This vessel holds 250 mL of laboratory media with 25 mL of air above, shows every 50 mL up to 200, and is made 100,000 times a year on tooling that, apart from the thread, can only be cut round. Heights are below its rim. A GL45 cap (pitch 4) reaches down to 21.5 mm, engages between 6 and 16 mm, presses a 1 mm wide land, 34.4 mm across, on the rim with up to 640 N, and seals in a 30 mm bore with a flexible plug 30.7 across at 0.7 to 0.9 mm. A snap-on pouring ring rests at 3.8 mm; its bead, 37.4 mm inside and 0.4 to 0.5 above its foot, must stretch 0.5 mm a side going on, and its bore at the rim is 37.1. Steam reaches 121 °C, and 100 °C liquid is poured in at 20 °C. It stands in an 80 mm cell, at most 153 mm high and 280 g, and stays up on a 10 degree slope.

An 80 K hot fill calls for borosilicate 3.3, whose low expansion keeps the stress near 21 MPa. I have it blown in a split mould, with a neck ring for the outside of the mouth and a plunger for the bore, so the sealing face has no seam.

The body is 70 mm across with a 3 mm wall, so 50 mL is 15.5 mm of height. Four enamel ticks start 21.8 mm above the base. The glass is 138.5 mm high. Three low ridges round a pushed-up base carry it, out to about 28.5 mm radius.

The thread zone is a plain 45 mm band, 6 to 19 mm below the rim, on which the GL45 thread is called up. Above it come the ring's ledge, a 37.8 mm groove and a 38.4 mm barb, which gives the bead its 0.5 mm stretch. A cone of about 8 degrees leads up to the 37.7 mm rim. The mouth is rounded 0.6 mm so that the plug isn't cut. A bead under the thread gives the take-out tongs a hold.

The model, in OpenSCAD:

```openscad
// Bottle. It stands on z = 0 and heights run up from there; the rim is at rim_z.

$fn = 120;

thread_r = 45 / 2;
root_r = 42.3 / 2;
bore_r = 30 / 2;  // GL45 bore
mouth_round = 0.6;
thread_z0 = 119.5;
thread_z1 = 132.5;
body_r = 70 / 2;
body_wall = 3;  // the wall gives 50 mL a tick
push_up = 2;  // hollow of the base
crown_r = 12;
stand_r = 23;
floor_z = 5;  // inside of the base
floor_crown = 1.5;
heel_r = 33.3;
heel_z = 14;
heel_round = 5;
shoulder_z = 83;
shoulder_round = 22;
step_r = 29;
step_z = 90;
step_h = 3.5;
neck_r = 22;
neck_z = 101.5;
neck_round = 11;
bead_r = 25.8;  // 49 across once rounded
bead_z = 110;
bead_top = 116.5;
bead_round = 1.8;
rim_r = 37.7 / 2;
rim_z = 138.5;
rim_round = 0.3;
seat_z = 134.7;  // the pouring ring's ledge
barb_r = 38.4 / 2;  // what the ring snaps over
barb_h = 1.4;
groove_r = 37.8 / 2;
groove_h = 0.5;
furrows = 2;
furrow_r = 25;
furrow_step = 2.5;
furrow_w = 1.8;
furrow_depth = 0.4;
ticks = 4;  // 50, 100, 150 and 200 mL
tick_z = 21.8;
tick_step = 15.5;
tick_arc = 28;
scale_at = -92;
line_w = 0.8;
enamel = 0.1;
flank = thread_r - root_r;
scale_h = (ticks - 1) * tick_step;
arc_sag = 0.02;  // of the facets in the profile's arcs

// Corners are [r, z, rounding]
furrow = [[-furrow_w / 2, 0, 1], [0, furrow_depth, 1.5], [furrow_w / 2, 0, 1]];
glass_outside = [
    [0, push_up, 0], [crown_r, push_up, 30], [stand_r, 0, 6],  // base
    for (i = [0 : furrows - 1], f = furrow) [furrow_r + i * furrow_step + f[0], f[1], f[2]],
    [heel_r, 0, heel_round], [body_r, heel_z, 80],  // heel
    [body_r, shoulder_z, shoulder_round], [step_r, step_z, 1], [step_r - 0.6, step_z + step_h, 5],  // shoulder
    [neck_r, neck_z, neck_round], [neck_r, bead_z, 0.4],  // neck
    [bead_r, bead_z + 1.2, bead_round], [root_r, bead_top, 1],  // neck bead
    [root_r, thread_z0 - flank, 0.6], [thread_r, thread_z0, 0],  // thread
    [thread_r, thread_z1, 0], [root_r, thread_z1 + flank, 0.6],
    [root_r, seat_z, 0.3], [groove_r, seat_z, 0.3], [groove_r, seat_z + groove_h, 0.5],  // ledge and groove
    [barb_r, seat_z + barb_h, 0.5], [rim_r, rim_z, rim_round]  // barb, and its lead-in from the rim
];
glass_inside = [
    [0, floor_z + floor_crown, 0], [crown_r, floor_z + floor_crown, 60],  // floor
    [heel_r - 2.4, floor_z, 4], [body_r - body_wall, heel_z, 60],  // heel
    [body_r - body_wall, shoulder_z - 1.5, shoulder_round - body_wall],  // shoulder
    [bore_r, neck_z + 2.5, neck_round + body_wall], [bore_r, rim_z, mouth_round]  // bore
];

function reversed(list) = [for (i = [len(list) - 1 : -1 : 0]) list[i]];
function xy(c) = [c[0], c[1]];
function unit(v) = v / norm(v);

// The points that round corner p, between its neighbours a and b, to radius r
function rounded(a, p, b, r) =
    r == 0 ? [p] :
    let (
        u = unit(a - p),
        v = unit(b - p),
        half = acos(u * v) / 2,
        centre = p + unit(u + v) * r / sin(half),
        from = p + u * r / tan(half) - centre,
        start = atan2(from[1], from[0]),
        turn = 180 - 2 * half,
        sweep = cross(p - a, b - p) > 0 ? turn : -turn,
        steps = max(2, ceil(turn / (2 * acos(1 - min(arc_sag / r, 0.1)))))
    )
    [for (k = [0 : steps])
        let (t = start + sweep * k / steps)
        centre + r * [cos(t), sin(t)]];

// The face inside a closed run of rounded corners
module section(corners) {
    n = len(corners);
    polygon([
        for (i = [0 : n - 1])
            each rounded(xy(corners[(i + n - 1) % n]), xy(corners[i]),
                         xy(corners[(i + 1) % n]), corners[i][2])
    ]);
}

// A band of enamel, h high about z, that runs round the body
module band(z, h, arc) {
    rotate([0, 0, scale_at])
        rotate_extrude(angle = arc)
            translate([body_r, z])
                square([2 * enamel, h], center = true);
}

union() {
    rotate_extrude()
        section(concat(glass_outside, reversed(glass_inside)));

    // Volume scale, in enamel: a tick at every 50 mL, and the upright line that joins them
    for (i = [0 : ticks - 1])
        band(tick_z + i * tick_step, line_w, tick_arc);
    band(tick_z + scale_h / 2, scale_h + line_w, line_w / body_r * 180 / PI);
}
```
